We need the left-hand support of a low living-room table. It ships flat, is closed with a screwdriver, and shows its outer face and edges. Heights are from the floor; depths are from the table's centre line, front negative.

- Top: underside at 361, 600 deep; it must overhang.
- Shelf: 188 to 203 high, from -242 to 273.
- Upright partition: 15 thick on the centre line, from shelf to top.
- Back: 258 to 273, 3 to 187 high.
- Front rail: -243 to -228, 3 to 59 high.
- Drawer slide: on the inner face at height 124, with 3.5 x 13 screws at -206, -46 and 82.
- Mirrored drawer front: face at -273; its edge must be sheltered.
- Floor: push-in glides 3 high, with 10 mm stems for 5 mm holes.

With everything piled at this side it carries about 1,000 N. Dry rooms; 600 a year.

The load is small for a panel: 1,000 N over 550 x 18 is 0.1 MPa. The joints and the visible face decide the rest. It is MDF, cut on a CNC router and lacquered black.

Screws from outside would show, so cam connectors work from the inner face. Two cam bores, 12 deep, hold the top. In 18 board they leave 6 behind the show face; 15 would leave 3. The slide pilots, 12.5 deep, leave 5.5. Shelf, partition, back and rail take bolts and dowels in holes 11 deep.

At 550 deep the panel stands 2 ahead of the mirror and 2 behind the back, and the top overhangs it by 25. Its height is 358, from the glides to the top. Two glides, at 263 either side of the centre line, give the widest stance that the panel sensibly allows. The upright edges are rounded to 3, as sharp ones hold lacquer badly.

CAD program (CadQuery, mm):

```python
"""Left end."""

import cadquery as cq

WIDTH, HEIGHT = 600, 390
TOP_T = 22
GLASS_T = 4
GLASS_BED = 3
MIRROR_BED = 2
OVERHANG, END_T, BOARD, EDGE_R = 25, 18, 15, 3
SHELF_Z = 203  # the partition stands on the centre line
SET_IN = 2  # mirrors and back lie behind the edges of the ends
PLINTH_SET_IN = 32
PLINTH_H = 56
BACK_PLAY = 1  # between back and shelf
GLIDE_H = 3
GLIDE_Y = 263
STEM_HOLE = 5
STEM_L = 10
GAP = 2
MIRROR_T = 4
FRONT_T, SHELF_GAP = 22, 3  # the shelf runs up to the fronts
BOX_Z = 124
CHANNEL_HOLES = (37, 197, 325)
PITCH = 32
CAM_D, CAM_H, CAM_BACK, AXIS = 15, 12, 34, BOARD / 2
BOLT_PILOT = 5
DOWEL_D, DOWEL_L, DOWEL_IN = 8, 30, 10
FACE_DEPTH = DOWEL_IN + 1
TOP_CAM_Y, SHELF_CAM_IN, PLINTH_CAM = 211, 45, 12
PILOT_D = 2.5
SHORT_PILOT = 12.5
BODY_W = WIDTH - 2 * OVERHANG
TOP_Z = HEIGHT - GLASS_T - GLASS_BED - TOP_T
UNDER_SHELF = SHELF_Z - BOARD
END_H, NICHE_H, BACK_H = TOP_Z - GLIDE_H, TOP_Z - SHELF_Z, UNDER_SHELF - BACK_PLAY - GLIDE_H
REAR_Y = BODY_W / 2 - SET_IN
BOX_Y = -REAR_Y + MIRROR_T + MIRROR_BED + FRONT_T
SHELF_W = REAR_Y - BOX_Y - SHELF_GAP
SHELF_Y = REAR_Y - SHELF_W / 2
SLIDE_Y = BOX_Y + GAP
PLINTH_Y, PLINTH_Z = -BODY_W / 2 + PLINTH_SET_IN + BOARD, GLIDE_H + PLINTH_H / 2
BACK_Y, BACK_Z = REAR_Y - BOARD, GLIDE_H + BACK_H / 2
END_Z = GLIDE_H + END_H / 2  # middle of the end above the floor


def pair(offset):
    return -offset, offset


SHELF_CAM = SHELF_W / 2 - SHELF_CAM_IN

# Holes in the inner face: x along the depth of the table, y up from the middle of the end
shelf_y = SHELF_Z - AXIS - END_Z
partition_y = SHELF_Z + NICHE_H / 2 - END_Z
back_x, back_y = BACK_Y + AXIS, BACK_Z - END_Z
plinth_x, plinth_y = PLINTH_Y - AXIS, PLINTH_Z - END_Z

bolts = [
    *[(SHELF_Y + x, shelf_y) for x in pair(SHELF_CAM)],
    (0, partition_y - PITCH),
    *[(back_x, back_y + y) for y in pair(2 * PITCH)],
    (plinth_x, plinth_y + PLINTH_CAM),
]
dowels = [
    *[(SHELF_Y + x, shelf_y) for x in pair(SHELF_CAM - PITCH)],
    (0, partition_y + PITCH),
    (back_x, back_y - PITCH),
    (plinth_x, plinth_y - PLINTH_CAM),
]
cams = [(x, END_H / 2 - CAM_BACK) for x in pair(TOP_CAM_Y)]
slide_screws = [(SLIDE_Y + x, BOX_Z - END_Z) for x in CHANNEL_HOLES]

end = (
    cq.Workplane("XY")
    .rect(BODY_W, END_H)
    .extrude(-END_T)
    .edges("|Y")
    .fillet(EDGE_R)
    .pushPoints(bolts)
    .hole(BOLT_PILOT, FACE_DEPTH)
    .pushPoints(dowels)
    .hole(DOWEL_D, FACE_DEPTH)
    .pushPoints(cams)
    .hole(CAM_D, CAM_H)
    .pushPoints(slide_screws)
    .hole(PILOT_D, SHORT_PILOT)
)

# Cam bolts and dowels of the top board
end = (
    end.faces(">Y")
    .workplane(origin=(0, 0, -AXIS))
    .pushPoints([(x, 0) for x in pair(TOP_CAM_Y)])
    .hole(DOWEL_D, CAM_BACK)
    .pushPoints([(x, 0) for x in pair(TOP_CAM_Y - PITCH)])
    .hole(DOWEL_D, DOWEL_L - DOWEL_IN + 1)
)

# Stems of the glides
end = (
    end.faces("<Y")
    .workplane(origin=(0, 0, -END_T / 2))
    .pushPoints([(x, 0) for x in pair(GLIDE_Y)])
    .hole(STEM_HOLE, STEM_L + 2)
)

result = end
```
